This is the closed body of an outdoor rover, two a year, sheltering equipment that weighs about 6 kg with the payload. Measured from the pivot line's midpoint (x across, y rearward, z up), a cross beam 259.0 mm long is lowered in and stands at z -60.1 on four M5 screws at (±20, ±20); six M3 screws per side, at y ±27 and z -46, 2 and 50, clamp the walls to it over a 0.6 mm shim on each side, and a 24 mm sleeve on the pivot line leaves each side with four cables centred 32 below. Equipment reaches from y -206 to 199, on M3 posts at (±30, -52) and (±94, -160) and M4 screws at (±55, 134), (±55, 190) and (±91, 70), under a 258 x 434 lid at z 67.5, which is carried by two frames welded inside the rim, their tops at z 65.5, with a gap of 82 between them for the beam; a radio hangs on the right wall, a sensor bracket in front, and switches behind at z 25.

The box must be light, closed and able to accept a stiff beam from above. I cut one blank from 1.9 mm 5052, which bends and welds well, and fold up all four walls. The end walls lap the side walls' edges, and TIG welds close the four 0.2 mm seams. At two a year this needs no tooling.

Outside it measures 264 x 440 x 129 mm. The inside width is 260.2, so the 259.0 beam drops in with 1.2 to spare, which the two shims then fill. Each side wall has an upright slot, 31 x 83, which clears the sleeve by 3.5 on each side and passes the cables below it.

The side holes are 4 mm for M3 screws. The wall therefore takes its place from the beam and does not pull the pivots out of line. All holes are cut in the flat blank. Paint follows welding.

The model, in build123d:

```python
"""Box. One blank; the end walls lap the side walls' edges, and the four seams, with the bend reliefs under them, are TIG welded shut and dressed. z is measured from the ground; the pivot line's midpoint is at (0, 0, PIVOT_Z)."""

from build123d import *

PIVOT_Z = 290
SIDES = (-1, 1)  # right, left
SHEET = 1.9
BEND_R = SHEET
CLEAR = {3: 3.4, 4: 4.5, 5: 5.5, 6: 6.6, 8: 9.0}
CLINCH_HOLE = {3: 4.2, 4: 5.4}
BOX_W, BOX_L, BOX_H, BOX_Z = 264, 440, 129, 228
FLOOR_Z = BOX_Z + SHEET
WALL_X, WALL_Y = BOX_W / 2 - SHEET, BOX_L / 2 - SHEET  # inner faces
SEAM = 0.2  # corner gap of the box, closed by the weld
ARCH_W, ARCH_H, ARCH_Z = 31, 83, -2.5  # its middle from the pivot
SIDE_SCREWS = [(y, z) for y in (-27, 27) for z in (-46, 2, 50)]
SIDE_HOLE = 4  # in the wall, which so takes its place from the cross beam
LUG_X, LUG_Z = 64, 328
LUG_SCREW = 41
LUG_BACK_SCREW = 16
RADIO_Y = -138
RADIO_Z = 289
RADIO_SCREWS, RADIO_PORT, RADIO_PORT_Z = (-35, 35), 12, 12
HOUSING_SCREWS = [(x, y) for x in (-20, 20) for y in (-20, 20)]
TRAY_SCREWS = [(-30, -52), (30, -52), (-94, -160), (94, -160)]
COMPUTER_AT = (0, 162)
COMPUTER_SCREWS = [(x, y) for x in (-55, 55) for y in (-28, 28)]
BATTERY, BATTERY_Y = (151, 65, 94), 80
STRAP_Y = BATTERY_Y - 10
STRAP_X = BATTERY[0] / 2 + 1.5
STRAP_SCREWS = [(s * (STRAP_X + 14), 0) for s in (-1, 1)]
PANEL_Z, CHARGE_FUSE_Z = 315, 286
START_BUTTON_X, STOP_BUTTON_X, FUSE_X, SWITCH_X, JACK_X = -78, -40, 40, 92, 5
START_BUTTON_HOLE, STOP_BUTTON_HOLE, FUSE_HOLE, JACK_HOLE, SWITCH_HOLE = 16.2, 22.5, 12.7, 8.2, (30, 22)
FROM_TOP = (Align.CENTER, Align.CENTER, Align.MAX)
ON_BASE = (Align.CENTER, Align.CENTER, Align.MIN)


def holes(plane, points, d, depth, mouth=0):
    """Holes into the plane, at (x, y) of that plane; mouth: the diameter of a 90 degree countersink."""
    with Locations(plane), Locations(*points):
        Cylinder(d / 2, depth, align=FROM_TOP, mode=Mode.SUBTRACT)
        if mouth:
            Cone(d / 2, mouth / 2, (mouth - d) / 2, align=FROM_TOP, mode=Mode.SUBTRACT)


def shifted(points, at):
    return [(x + at[0], y + at[1]) for x, y in points]


def box_holes():
    """The box's round holes, by wall: (diameter, first coordinate, second coordinate)."""
    floor = [(CLEAR[5], *p) for p in HOUSING_SCREWS] + [(CLINCH_HOLE[3], *p) for p in TRAY_SCREWS]
    floor += [(CLEAR[4], *p) for p in shifted(COMPUTER_SCREWS, COMPUTER_AT)] + [(CLINCH_HOLE[4], *p) for p in shifted(STRAP_SCREWS, (0, STRAP_Y))]
    left = [(SIDE_HOLE, y, PIVOT_Z + z) for y, z in SIDE_SCREWS]
    right = left + [(CLEAR[3], RADIO_Y, RADIO_Z + z) for z in RADIO_SCREWS] + [(RADIO_PORT + 1, RADIO_Y, RADIO_Z + RADIO_PORT_Z)]
    front = [(CLEAR[4], LUG_X, LUG_Z - z) for z in (LUG_SCREW, LUG_BACK_SCREW)]
    rear = [(STOP_BUTTON_HOLE, STOP_BUTTON_X, PANEL_Z), (FUSE_HOLE, FUSE_X, PANEL_Z), (FUSE_HOLE, FUSE_X, CHARGE_FUSE_Z), (JACK_HOLE, JACK_X, PANEL_Z)]
    rear += [(START_BUTTON_HOLE, START_BUTTON_X, PANEL_Z)]
    return {"floor": floor, "left": left, "right": right, "front": front, "rear": rear}


def channel(plane, width, length):
    """A floor with two walls bent up from it."""
    with BuildPart() as part:
        with BuildSketch(plane) as section:
            with Locations((0, BOX_Z + BOX_H)):
                RectangleRounded(width, 2 * BOX_H, BEND_R + SHEET)
                RectangleRounded(width - 2 * SHEET, 2 * (BOX_H - SHEET), BEND_R, mode=Mode.SUBTRACT)
                Rectangle(2 * width, 2 * BOX_H, align=(Align.CENTER, Align.MIN), mode=Mode.SUBTRACT)
        extrude(amount=length / 2, both=True)
    return part.part


corner = BEND_R + SHEET
cut = box_holes()
with BuildPart() as box:
    add(channel(Plane.XZ, BOX_W, BOX_L - 2 * corner))
    add(channel(Plane.YZ, BOX_L, BOX_W - 2 * corner))
    with Locations(*[(s * (WALL_X + SHEET / 2), 0, BOX_Z + corner) for s in SIDES]):
        Box(SHEET, 2 * (WALL_Y - SEAM), BOX_H - corner, align=ON_BASE)
    with Locations(*[(0, s * (WALL_Y + SHEET / 2), BOX_Z + corner) for s in SIDES]):
        Box(BOX_W, SHEET, BOX_H - corner, align=ON_BASE)
    with BuildSketch(Plane.YZ):
        with Locations((0, PIVOT_Z + ARCH_Z)):
            SlotOverall(ARCH_H, ARCH_W, rotation=90)
    extrude(amount=BOX_W, both=True, mode=Mode.SUBTRACT)
    walls = {"floor": Plane.XY.offset(FLOOR_Z), "left": Plane.YZ.offset(BOX_W / 2), "right": Plane.YZ.offset(-WALL_X), "front": Plane.XZ.offset(BOX_L / 2), "rear": Plane.XZ.offset(-WALL_Y)}
    for wall, plane in walls.items():
        for d, a, b in cut[wall]:
            holes(plane, [(a, b)], d, SHEET)
    with Locations(walls["rear"]), Locations((SWITCH_X, PANEL_Z)):
        Box(*SWITCH_HOLE, SHEET, align=FROM_TOP, mode=Mode.SUBTRACT)

result = box.part
```
